Three leads enter the sawn end of an aluminium tube inside a drone's body. The rotors shake everything, and a bare edge would cut the insulation in time.

Requirements, measured from the tube's end and axis:
- Tube 40 mm outside, 1.2 mm wall, so 37.6 mm inside.
- Two power leads of 8 mm, centred 10.1 mm from the axis, and a signal lead of 4 mm, 11 mm from it. They bend as they come out.
- The sawn edge is to be covered wherever a lead could touch it, without standing out past the tube's outside, since clamps are threaded over this end.
- It must not work loose; nothing pulls on it but the leads.
- Does not conduct; -40 to 55 °C.
- 640 a year.

A nylon ring with a lip does the job. I print it in PA12, which insulates and is tough enough to be rubbed by a lead, and 640 a year don't ask for a mould.

The plug is 37.3 mm across and goes 6 mm into the tube. The 0.3 mm of play takes adhesive, which is enough to hold a piece that carries no load. A 0.5 mm chamfer starts it in the bore.

The lip is 2 mm thick and 39.5 mm across. It covers the sawn edge nearly to the outside but stays within the 40 mm, so a clamp still slides over.

The bore is 33.4 mm. The power leads reach 14.1 mm from the axis, so 2.6 mm stays free round them. The lip's inner edge has a 2 mm radius, its full thickness, so a lead that bends outward lies on a curve.

CAD program (build123d, mm):

```python
"""Mouth bush. Covers the sawn end of an inner tube."""

from build123d import *

LEAD_IN = 0.5
LINER_D = 37.3
TAIL_D = 33.4
MOUTH_D, MOUTH_LIP, MOUTH_L = 39.5, 2, 6  # where the leads enter a tube


def round_off(sketch, radius, places):
    fillet([sketch.vertices().sort_by_distance((*p, 0))[0] for p in places], radius)


def outline(*corners):
    """A flat shape through corners (x, y), or (x, y, r) where the corner is rounded."""
    with BuildSketch() as shape:
        Polygon(*[c[:2] for c in corners], align=None)
        for c in corners:
            if len(c) > 2:
                round_off(shape, c[2], [c[:2]])
    return shape.sketch


def spin(*corners, mode=Mode.ADD):
    """Revolves a section of (radius, z) about Z."""
    revolve(Plane.XZ * outline(*corners), Axis.Z, mode=mode)


r = TAIL_D / 2
with BuildPart() as bush:
    spin((r, -MOUTH_LIP, MOUTH_LIP), (MOUTH_D / 2, -MOUTH_LIP), (MOUTH_D / 2, 0), (LINER_D / 2, 0), (LINER_D / 2, MOUTH_L - LEAD_IN), (LINER_D / 2 - LEAD_IN, MOUTH_L), (r, MOUTH_L))

result = bush.part
```
